- Four of these hold a standard servo behind the front plate of a robot claw, and locate it.
- Datum: the servo's ear face toward the plate. The ear is plastic, 2.5 mm thick, with 4.4 mm holes that are slotted outward.
- The servo's output collar rises 9.5 mm from the datum and must not touch the plate.
- The plate is 2 mm thick, with 4.3 mm holes or slightly larger slots in line with the ear holes.
- The servo's case wall stands 4.1 mm from each hole's centre.
- One M3 × 6 screw enters from each end; the one at the ear has a 0.5 mm washer, and so has the one at the plate where it bridges a slot.
- The servo's stall torque of 1.08 N m passes through the set.
- Yearly quantity: 8,000.

Screws alone would let the servo shift in its oversize holes, so each pillar locates as well as spaces. It is turned from bright brass C360 bar, which taps easily.

The body is 10 mm long, so the collar clears the plate by 0.5 mm. It is 7 mm across: wide enough to seat on the plastic round a 4.4 mm hole, and still 0.6 mm clear of the case wall. A slim 4.7 mm spacer would have almost no seat there.

A 4.25 mm spigot, 1.5 mm long, stands at each end. It fits the ear with 0.15 mm of play and the plate's hole with 0.05 mm. It is shorter than both ear and plate, so the screws always clamp. Both ends are alike, and the pillar cannot be fitted wrongly.

The M3 thread runs right through, 13 mm in all. The two screws take up at most 5.5 mm and 4.5 mm of it and do not meet. The spigots are chamfered 0.3 mm to enter easily.

CAD program (FreeCAD, mm):

```python
"""Servo pillar. One seat on z = 0. Both ends are alike: a spigot enters the plate, or the 4.4 hole of a standard servo's ear."""

import FreeCAD as App
import Part
from FreeCAD import Vector

M3 = 3
PILLAR_D, PILLAR_L = 7, 10  # under the claw's servo; wide enough to seat its plastic ears
SPIGOT_D = 4.25
SPIGOT_L = 1.5
BUSH_CHAMFER = 0.3


def end_rims(part):
    """The outer edges of the two ends of a solid turned piece."""
    rims = [e for e in part.Edges if isinstance(e.Curve, Part.Circle)]
    rims.sort(key=lambda e: e.CenterOfMass.z)
    return [rims[0], rims[-1]]


full_length = PILLAR_L + 2 * SPIGOT_L
bottom = Vector(0, 0, -SPIGOT_L)

pillar = Part.makeCylinder(PILLAR_D / 2, PILLAR_L)
pillar = pillar.fuse(Part.makeCylinder(SPIGOT_D / 2, full_length, bottom)).removeSplitter()
pillar = pillar.makeChamfer(BUSH_CHAMFER, end_rims(pillar))
pillar = pillar.cut(Part.makeCylinder(M3 / 2, full_length + 2, bottom - Vector(0, 0, 1)))

result = pillar
Part.show(result)
```
